A cart wheel runs on two bearings in its hub, on a fixed axle. Each side of the hub needs a cover that turns with the wheel, keeps the bearing's outer ring in its seat and holds a lip seal. Datum: the hub's face and the wheel's axis.

- Bearing seat 90 mm P7, bored to 89.96 mm; the outer ring's face lies 3 mm inside the hub's face.
- Seal 60 × 80 × 8 mm, running on a fixed 60 mm sleeve.
- Three M8 threads in the hub on a 110 mm circle, for hexagon screws with 2 mm spring washers 14.8 mm across.
- A fixed plate stands 19.5 mm outside the hub's face.
- The workshop floor is 80 mm below the axis; keep at least 10 mm clear.
- Side thrust goes through the hub's shoulder, not through the cover.
- Grit outside, grease inside. 120 a year.

Axially, the cover shares 19.5 mm with its screws. A 9 mm flange, a 2 mm washer and a 5.3 mm head take 16.3 mm and leave 3.2 mm to the fixed plate.

The diameter is 128 mm: the washers reach 62.4 mm from the axis, and a 64 mm radius still clears the floor by 16 mm.

A spigot 3 mm long and 89.9 mm across, 0.06 mm under the bored seat, centres the cover and just reaches the outer ring. The 80 mm seal seat is bored from that side and stops at a 2 mm lip, whose 64 mm opening passes the sleeve with 2 mm all round.

The seal's lip must run true to the bearing, so spigot and seal seat are turned in one chucking, from a sawn slug. A casting would still need all these cuts. S235 is enough, since no wheel load comes here. The three 9 mm holes are drilled in a jig.

CAD program (CadQuery, mm):

```python
"""Idler cover."""

import cadquery as cq

CLEAR_HOLE = {3: 3.2, 4: 4.5, 6: 6.6, 8: 9, 10: 11, 12: 13.5, 16: 17.5}
LEAD_IN = 1
CAP_SEAL = (60, 80, 8)
CAP_T = 9
SPIGOT = 3
SPIGOT_PLAY = 0.1
CAP_SEAL_FLOOR = 7
IDLER_BEARING = (50, 90, 23)  # 22210, with C3 clearance for its tight seat
COVER_D, COVER_PCD, COVER_SCREWS = 128, 110, 3

spigot, seal = (IDLER_BEARING[1] - SPIGOT_PLAY) / 2, CAP_SEAL[1] / 2
way = CAP_SEAL[0] / 2 + 2

# Half section in (radius, z)
cap = (
    cq.Workplane("XZ")
    .polyline([
        (seal + LEAD_IN, -SPIGOT),
        (spigot - 0.5, -SPIGOT),
        (spigot, -SPIGOT + 0.5),
        (spigot, 0),
        (COVER_D / 2, 0),
        (COVER_D / 2, CAP_T - 1),
        (COVER_D / 2 - 1, CAP_T),
        (way, CAP_T),
        (way, CAP_SEAL_FLOOR),
        (seal, CAP_SEAL_FLOOR),
        (seal, -SPIGOT + LEAD_IN),
    ])
    .close()
    .revolve(360, (0, 0, 0), (0, 1, 0))
)

cap = (
    cap.faces(">Z")
    .workplane(origin=(0, 0, CAP_T))
    .polarArray(COVER_PCD / 2, 0, 360, COVER_SCREWS)
    .hole(CLEAR_HOLE[8])
)

result = cap
```
